- Lifts a quarter of a 65 g toy quadcopter, 0.16 N in hover. It turns anticlockwise seen from above; a clockwise type also exists, and a child must be able to tell them apart.
- Shaft: plain, 1 mm across, reaching 3.5 mm above the hub's underside (the datum). The motor's cap lies 0.6 mm below that face.
- It turns in a round opening of 46 mm.
- Drive: 0.95 mN·m at about 38,000 rpm, 1.2 mN·m at the current limit.
- It will strike walls and fingers. It is changed by hand, without tools.
- The maker can fill edges down to 0.3 mm.
- 400,000 a year, half of them packed as spares.

PP bends in a crash where a stiffer plastic would snap, and it is cheap enough to pack spares.

Two blades reach 20.5 mm from the axis, leaving 2.5 mm to the opening. The chord grows to 7.6 mm at a radius of 13 mm and narrows to the tip. The blades follow a 24 mm pitch; nearer the hub than about 8.6 mm the angle stays at 24°. The section is a cambered aerofoil 0.86 mm thick with a 0.33 mm trailing edge, both measured along the axis. Toward the hub it grows about 30% thicker, because the blade is narrow there and carries all the load. Square to the slanting blade the trailing edge is thinner: 0.33 × cos 24° = 0.30 mm at a radius of 7 to 9 mm, just what the maker needs. With 0.3 mm along the axis it would be only 0.27 mm there, and might not fill.

The hub is 3.4 mm across. Three flats in its bore lie 0.45 mm from the axis, so the shaft presses 0.05 mm into each, and the plastic can give way into the corners between them. That tolerates more scatter than a round press fit. A 1 mm pip on each blade marks the anticlockwise type.

CAD program (build123d, mm):

```python
"""Propeller B."""

import math
from build123d import *

ADD, CUT, KEEP = Mode.ADD, Mode.SUBTRACT, Mode.INTERSECT
DRAFT = 1
MOTOR_L = 20
MOTOR_Z = 4.3
SHAFT_OUT = 5
MOTOR_TOP = MOTOR_Z + MOTOR_L
HUB_D, HUB_H, HUB_Z = 3.4, 4.4, 25.8
BORE_DEEP = MOTOR_TOP + SHAFT_OUT - HUB_Z
BORE_D, BORE_FLATS = 1.06, 0.9  # three flats grip the shaft and give way into the corners between them
PROP_PITCH, ROOT_ANGLE = 24, 24
BLADE = [(1, 2.2), (2.5, 2.7), (4.5, 4.6), (7, 6.3), (10, 7.3), (13, 7.6), (16, 7), (18.5, 5.4), (20, 3.1), (20.5, 1.2)]  # radius, chord
# Half chords toward the leading edge, thickness along the axis; the trailing edge's 0.33 is 0.3 square to the blade where it is steepest
AEROFOIL = [(-1, 0.33), (-0.8, 0.62), (-0.45, 0.8), (0.1, 0.86), (0.6, 0.85), (0.88, 0.7), (1, 0.4)]
CAMBER, BLADE_ROOT = 0.05, (1.4, 7)  # the root is so much thicker, out to that radius
PIP_D = 1
PIP_H = 0.3
PIP_BLADE = 7


def prism(sketch, z0, z1, draft=DRAFT, mode=ADD):
    """Extrudes a plan from height z0 to z1, up or down. It narrows on its way by the draft; a negative draft widens it."""
    solids = []
    for face in sketch.faces():
        start, end = z0, z1
        if draft < 0:
            face, start, end = Face(face.outer_wire().offset_2d(lean(z1 - z0, -draft), Kind.INTERSECTION)), z1, z0
        face, rise = face if face.normal_at().Z > 0 else -face, (0, 0, abs(end - start))
        solid = Solid.extrude_taper(face, rise, abs(draft)) if draft else Solid.extrude(face, rise)
        solids.append((solid if end > start else solid.mirror(Plane.XY)).moved(Location((0, 0, start))))
    add(solids, mode=mode)


def turned(points, at=(0, 0), mode=ADD):
    """Revolves a profile (radius, z) about the upright through at."""
    revolve(outline(points, Plane((*at, 0), (1, 0, 0), (0, -1, 0))), Axis((*at, 0), (0, 0, 1)), mode=mode)


def circles(d, *places):
    with BuildSketch(mode=Mode.PRIVATE) as plan:
        with Locations(*(places or [(0, 0)])):
            Circle(d / 2)
    return plan.sketch


def outline(points, plane=Plane.XY):
    """A polygon through (u, v) or (u, v, corner radius)."""
    with BuildSketch(plane, mode=Mode.PRIVATE) as plan:
        Polygon(*[p[:2] for p in points], align=None)
        for u, v, r in (p for p in points if len(p) > 2 and p[2]):
            fillet(plan.vertices().sort_by_distance((u, v, 0))[0], r)
    return plan.sketch


def lean(height, draft=DRAFT):
    return abs(height) * math.tan(math.radians(draft))


def evenly(rows, count):
    """Rows at even steps, on curves through the given ones that never overshoot them."""
    steps = [math.hypot(b[0] - a[0], max(abs(v - u) for u, v in zip(a[1:], b[1:]))) for a, b in zip(rows, rows[1:])]
    rates = [[(v - u) / h for u, v in zip(a, b)] for a, b, h in zip(rows, rows[1:], steps)]
    slopes = [rates[0], *([2 * p * q / (p + q) if p * q > 0 else 0 for p, q in zip(a, b)] for a, b in zip(rates, rates[1:])), rates[-1]]
    out = []
    for i in range(count):
        s, k = i * sum(steps) / (count - 1), 0
        while k < len(steps) - 1 and s > steps[k]:
            s, k = s - steps[k], k + 1
        t, h = s / steps[k], steps[k]
        out.append([(1 + 2 * t) * (1 - t) ** 2 * a + t * (1 - t) ** 2 * h * p + t * t * (3 - 2 * t) * b + t * t * (t - 1) * h * q
                    for a, b, p, q in zip(rows[k], rows[k + 1], slopes[k], slopes[k + 1])])
    return out


def blade_point(r, across, lift, sense):
    """A point of the blade's section at radius r: across the chord toward the leading edge, and above it."""
    angle = min(math.atan(PROP_PITCH / (2 * math.pi * r)), math.radians(ROOT_ANGLE))
    return Vector(r, sense * across * math.cos(angle), HUB_H / 2 + across * math.sin(angle) + lift)


sense = 1

sections = []
for r, chord in evenly(BLADE, 14):
    stout = 1 + (BLADE_ROOT[0] - 1) * max(0, 1 - r / BLADE_ROOT[1])
    edges = [Edge.make_spline([blade_point(r, k * chord / 2, CAMBER * chord * (1 - k * k) + side * stout * t / 2, sense) for k, t in AEROFOIL[::side]],
                              parameters=[side * k for k, _ in AEROFOIL[::side]]) for side in (1, -1)]
    sections.append(Wire([edges[0], Edge.make_line(edges[0] @ 1, edges[1] @ 0), edges[1], Edge.make_line(edges[1] @ 1, edges[0] @ 0)]))
blade, r = Solid.make_loft(sections), HUB_D / 2
with BuildSketch(mode=Mode.PRIVATE) as bore:
    Circle(BORE_D / 2)
    RegularPolygon(BORE_FLATS / 2, 3, major_radius=False, mode=KEEP)
with BuildPart() as rotor:
    turned([(0, 0.5), (BORE_D / 2 + 0.15, 0), (r, 0), (r - 0.05, HUB_H, 0.7), (0, HUB_H)])
    prism(bore.sketch, 0, BORE_DEEP, 0, CUT)
    add([blade, blade.rotate(Axis.Z, 180)])
    if sense > 0:
        prism(circles(PIP_D, (PIP_BLADE, 0), (-PIP_BLADE, 0)), HUB_H / 2 + PIP_H, HUB_H / 2 - 1.5 * PIP_H, 10)

result = rotor.part
```
